A motor cable leaves through the front wall of a small plastic cover. Design the piece that grips the cable there, so that a 60 N pull never reaches the solder joints.

Heights are from the motor's side, on which the cover stands. The cable has a PVC jacket 6.5 across, with its axis 4.1 high. The wall is 1.4 thick, with a slot 8 wide that is open at the bottom and round at the top, 8.1 high. The cover is lowered over the finished cable. Behind the wall is a space 4.2 long and 21.2 wide. Its roof is 8.2 high over the middle 8 mm and slopes to 2.2 at 12 from the centre.

The cable is bent by hand during installation, indoors. We need 1,500 a year, and other motors will use the same piece.

Clamping a soft jacket lets it creep, so the grommet is moulded directly onto the cable in TPU. It grips the jacket over 5.6 mm: 60 N on π × 6.5 × 5.6 = 114 mm² is about 0.5 MPa of shear. That bond still needs a pull test.

The wall sits in a neck 8 mm wide and 1.6 long, which leaves 0.2 mm for fitting. Behind it an anchor, 17 wide and 2 thick, hooks on the wall. Its two wings bear on at least 36 mm² beside the slot, so the pull presses with under 2 MPa. Their upper edges slope to stay under the roof.

Outside, a collar 9.6 wide and 2 thick covers the slot's edge and softens the bend where the cable leaves. The underside is flat, to rest on the motor, and the flanks taper slightly toward it, so that the piece leaves its mould.

The model, in build123d:

```python
"""Grommet."""

from build123d import *

EDGE = 0.3                                  # broken edges and lead-ins
OUTLET_WALL = 1.4
MOTOR_CABLE_D, CABLE_H, NECK_D, COLLAR_D, COLLAR_T = 6.5, 4.1, 8, 9.6, 2
ANCHOR_W, ANCHOR_T, ANCHOR_PLAY = 17, 2, 0.2    # the grommet is moulded onto the jacket and hooks behind the wall


def facing(origin, normal):
    return Location(Plane(origin, z_dir=normal))


def arch(d, flare):
    """The grommet's section: round over the cable, square down to the motor's side; flare is the draft of each flank."""
    with BuildSketch() as section:
        with BuildLine():
            Polyline((-d / 2, CABLE_H), (-d / 2 - flare, 0), (d / 2 + flare, 0), (d / 2, CABLE_H))
            ThreePointArc((d / 2, CABLE_H), (0, CABLE_H + d / 2), (-d / 2, CABLE_H))
        make_face()
    return section.sketch


def grommet_hull():
    neck, wing, top = OUTLET_WALL + ANCHOR_PLAY, ANCHOR_W / 2, CABLE_H + NECK_D / 2 - 0.1
    with BuildPart() as grommet:
        extrude(Plane.YZ * arch(COLLAR_D, -0.1), COLLAR_T, dir=(-1, 0, 0))
        chamfer(grommet.faces().sort_by(Axis.X)[0].edges().sort_by(Axis.Z)[1:], 2 * EDGE)
        extrude(Plane.YZ * arch(NECK_D, -0.1), neck, dir=(1, 0, 0))
        with BuildSketch(Plane.YZ.offset(neck)):            # the anchor takes the cable's pull, 60 N, to the outlet's wall
            Polygon((0.1 - wing, 0), (wing - 0.1, 0), (wing, CABLE_H), (MOTOR_CABLE_D / 2, top), (-MOTOR_CABLE_D / 2, top),
                    (-wing, CABLE_H), align=None)
        extrude(amount=ANCHOR_T)
    return grommet.part


with BuildPart() as grommet:
    add(grommet_hull())
    with Locations(facing((0, 0, CABLE_H), (1, 0, 0))):
        Hole(MOTOR_CABLE_D / 2)

result = grommet.part
```
